Five small lamps on a board must show as one soft light across a classroom. The cover over them is the highest piece of a quadcopter, and the first to touch when it lands upside down. Datum: centre of the face where cover and base meet, z up; mm.

- Base: 26.5 square with R2.6 corners, and a rim level with the board's top at z = 0.
- Board: 24.2 square, 0.8 thick, lying in the base. It has 1.6 holes on a 20 x 15 grid, and the base's floor below has the same holes down to z = -2.2.
- Lamps: one at the centre, four at x, y = ±6.
- Screws: two, 1.6 wide, come up at x = ±9.2 and reach z = 3.2. They must also clamp the board.
- Height: no more than 6 above the datum.
- 3,000 a year.

Opal PC spreads the light and takes the knocks of an upside-down landing. The cover is injection moulded as a plain cap, 26.5 square and 4.9 high, with a 1.2 mm wall, 1 degree of draft and a rounded top edge. That leaves 3.7 mm between board and ceiling, too little for the light of lamps at x, y = ±6 to merge. Above lamps 1 mm high 2.7 mm remain, while the outer ones stand 8.5 mm from the middle one. Halfway between them the ceiling gets about a sixth of the light that falls right above a lamp, so five spots show. Even a cover of the full 6 mm brings that only to two fifths. The board's designer is therefore asked for lamps no more than 2.2 square and 1 high, with the outer four at x, y = ±2.5.

Count the light right above a single lamp as 1; at r to its side the ceiling gets 1 / (1 + (r / 2.7)²)². Halfway between the middle lamp and an outer one, 1.77 from both, that makes 2 x 0.49, and the other three add 0.24. The sum is 1.22, against 1.25 above an outer lamp and 1.54 above the middle one. Between two outer lamps it is 0.94, still three quarters of the light above them. With the lamps there, the five merge into one glow under this plain cap.

Two bosses, 3.2 wide at the ceiling, come down to the board's face. When the screws pull, they press the board onto the base. The screws bite over 3.2 mm in 1.25 pilots, which end at the ceiling, so the lit face stays closed.

Four pegs, 1.4 wide at the ceiling and tapering, pass through the board and 0.6 mm into the base's floor. They line up all three pieces before the screws go in. All of these features point down, so the mould opens straight.

The part in FreeCAD (millimetres):

```python
"""Module cover."""

from math import radians, tan

import FreeCAD as App
import Part
from FreeCAD import Vector

DRAFT = 1  # degrees, on moulded walls
RIB_DRAFT = 0.6  # on pegs and bosses
PILOT_D = 1.25
BOSS_D = 3.6
MODULE_W = 26.5
MODULE_R = 2.6
BASE_FLOOR = 1.4
COVER_H, COVER_WALL, COVER_R = 4.9, 1.2, 0.6
PEG_GRID = (20, 15)
PEG_D = 1.4
MODULE_SCREW_PITCH = 18.4


def taper(d, x, y, z0, z1, angle=RIB_DRAFT):
    """A boss or bore of diameter d at height z0 that narrows toward z1."""
    height = abs(z1 - z0)
    way = Vector(0, 0, 1 if z1 > z0 else -1)
    return Part.makeCone(d / 2, d / 2 - height * tan(radians(angle)), height, Vector(x, y, z0), way)


def oblong(half, radius, z):
    """A square outline with rounded corners at height z."""
    c = half - radius
    up = Vector(0, 0, 1)
    return Part.Wire([
        Part.makeLine(Vector(half, -c, z), Vector(half, c, z)),
        Part.makeCircle(radius, Vector(c, c, z), up, 0, 90),
        Part.makeLine(Vector(c, half, z), Vector(-c, half, z)),
        Part.makeCircle(radius, Vector(-c, c, z), up, 90, 180),
        Part.makeLine(Vector(-half, c, z), Vector(-half, -c, z)),
        Part.makeCircle(radius, Vector(-c, -c, z), up, 180, 270),
        Part.makeLine(Vector(-c, -half, z), Vector(c, -half, z)),
        Part.makeCircle(radius, Vector(c, -c, z), up, 270, 360),
    ])


def cover_form(wall=0):
    half = MODULE_W / 2 - wall
    radius = MODULE_R - wall
    height = COVER_H - wall
    inset = height * tan(radians(DRAFT))
    form = Part.makeLoft(
        [oblong(half, radius, 0), oblong(half - inset, radius - inset, height)], True, True
    )
    top_edges = [e for e in form.Edges if e.CenterOfMass.z > height - 0.01]
    return form.makeFillet(COVER_R - wall / 4, top_edges)


ceiling = COVER_H - COVER_WALL
cover = cover_form().cut(cover_form(COVER_WALL))

posts = []
for x in (-PEG_GRID[0] / 2, PEG_GRID[0] / 2):
    for y in (-PEG_GRID[1] / 2, PEG_GRID[1] / 2):
        posts.append(taper(PEG_D, x, y, ceiling, -BASE_FLOOR))

pilots = []
for x in (-MODULE_SCREW_PITCH / 2, MODULE_SCREW_PITCH / 2):
    posts.append(taper(BOSS_D - 0.4, x, 0, ceiling, 0))
    pilots.append(Part.makeCylinder(PILOT_D / 2, ceiling, Vector(x, 0, 0)))

cover = cover.fuse(posts).removeSplitter().cut(pilots)

result = cover
Part.show(result)
```
